A hydraulic governor holds the gas engine at 1800 rpm by turning its throttle. The two shafts lie parallel, 343 mm apart, and a flat link joins them. Your part sits on the end of each shaft and drives the link, or is driven by it. Both shafts must turn by the same angle.

Each shaft ends in a square, 8.04 across its flats and 6 long. Two sides of the square point the way the part should point.  The link runs 0.2 mm in front of the square's end, on a pin with a shank of 6.03 that sits in your part. The link will be drilled to suit you.

The governor gives 8 N m, 10 at its peak, and in 0.3 s swings your part from 61° to 121° off the line between the shafts. Lost motion makes the speed hunt, so keep it under half a degree. The pin has 0.08 mm of play in the link at each end. Outdoors, oily; 300 a year.

Two equal levers and a link make a parallelogram, so the throttle turns exactly as far as the governor, and one piece serves both shafts.

The lever is flat and 6 mm thick, as long as the square, so it ends flush and the link passes clear. It is cut from S235 plate. The 8 mm square is broached and the 6 mm pin hole reamed, because a cut edge alone would be too rough for a press fit. Both fits are tight, by 0.04 and 0.03 mm, so neither adds play.

The pin stands 45 mm from the shaft. The link's play of 2 × 0.08 mm then amounts to at most 0.16 / (45 × sin 121°) rad = 0.24°, with the throttle open. The force on the pin is greatest with the throttle open: 10 / (0.045 × sin 121°), or about 260 N.

The ends are rounded to radii of 12 and 9, which leaves about 6 mm of steel round both holes. Across the square the lever bends with 10,000 / 555 = 18 MPa, and the square's flanks see 10,000 / (4 × 6 × 4² / 3) = 78 MPa at their corners. Zinc keeps off rust, with the fits masked.

The part in build123d (millimetres):

```python
"""Throttle lever.

The shaft's axis is Y, and the lever points along +X. Y counts from the middle of the engine:
the square begins at -189 and ends at -183, and the link runs in front of that end, toward +Y.
"""

from dataclasses import dataclass
from math import acos, atan2, cos, degrees, hypot, radians, sin
from build123d import *

X, Y, Z = (1, 0, 0), (0, 1, 0), (0, 0, 1)
ADD = Mode.ADD
CUT = Mode.SUBTRACT
O = (0, 0)


def polar(r, angle, centre=O):
    return centre[0] + r * cos(radians(angle)), centre[1] + r * sin(radians(angle))


def about(middle, half):
    return middle - half, middle + half


LEVER_R = 45
LEVER_Y = (-189, -183)
LEVER_SQUARE = 8


def station(axis, at):
    return {X: Plane.YZ.offset(at), Y: Plane.XZ.offset(-at), Z: Plane.XY.offset(at)}[axis]


def point(axis, at, centre):
    u, v = centre
    return (at, u, v) if axis[0] else (u, at, v) if axis[1] else (u, v, at)


def outline(corners):
    """A sketch through corners (u, v) or (u, v, radius)."""
    face = Face(Wire.make_polygon([c[:2] for c in corners]))
    for u, v, radius in (c for c in corners if len(c) > 2 and c[2]):
        face = face.fillet_2d(radius, [face.vertices().sort_by_distance((u, v, 0))[0]])
    return face if face.normal_at().Z > 0 else -face


def rect(us, vs, r=0):
    return outline([(us[0], vs[0], r), (us[1], vs[0], r), (us[1], vs[1], r), (us[0], vs[1], r)])


def wrap(*wheels):
    """The sketch that a band makes round wheels (centre, radius), given anticlockwise. A wheel on its back has a negative radius."""
    ways = [degrees(atan2(b[1] - a[1], b[0] - a[0]) - acos((p - q) / hypot(b[0] - a[0], b[1] - a[1]))) for (a, p), (b, q) in zip(wheels, wheels[1:] + wheels[:1])]
    edges = []
    for k, ((a, p), (b, q)) in enumerate(zip(wheels, wheels[1:] + wheels[:1])):
        arrive, leave = ways[k - 1], ways[k]
        edges.append(Edge.make_three_point_arc(polar(p, arrive, a), polar(p, arrive + (leave - arrive) % 360 / 2 + 180 * (p < 0), a), polar(p, leave, a)))
        edges.append(Edge.make_line(polar(p, leave, a), polar(q, leave, b)))
    return Face(Wire(edges))


def pad(axis, span, *sketches, mode=ADD):
    """Extrudes the sketches along the axis over one span (from, to), or over each of a list."""
    spans = span if isinstance(span, list) else [span]
    extrude([station(axis, min(s)) * face for s in spans for sketch in sketches for face in sketch.faces()], abs(spans[0][1] - spans[0][0]), dir=axis, mode=mode)


def pocket(axis, span, *sketches):
    pad(axis, span, *sketches, mode=CUT)


@dataclass
class Holes:
    """Round holes of one size, each a line from mouth to floor. They are drilled, fitted (reamed or bored), sunk (with a flat floor) or tapped."""
    d: float
    lines: list
    how: str = "drilled"
    pitch: float = 0


def drilled(axis, span, d, *centres, how="drilled", pitch=0):
    return Holes(d, [(point(axis, span[0], c), point(axis, span[1], c)) for c in centres or [O]], how, pitch)


def fitted(axis, span, d, *centres):
    return drilled(axis, span, d, *centres, how="fitted")


def machine(table):
    lines = [(h.d, Vector(mouth), Vector(floor)) for h in table.values() for mouth, floor in h.lines]
    add([Solid.make_cylinder(d / 2, (floor - mouth).length, Plane(mouth, z_dir=floor - mouth)) for d, mouth, floor in lines], mode=CUT)


LEVER_HOLES = {"pin hole": fitted(Y, LEVER_Y, 6, (LEVER_R, 0))}

with BuildPart() as p:
    pad(Y, LEVER_Y, wrap((O, 12), ((LEVER_R, 0), 9)))
    pocket(Y, LEVER_Y, rect(*[about(0, LEVER_SQUARE / 2)] * 2))
    machine(LEVER_HOLES)

result = p.part
```
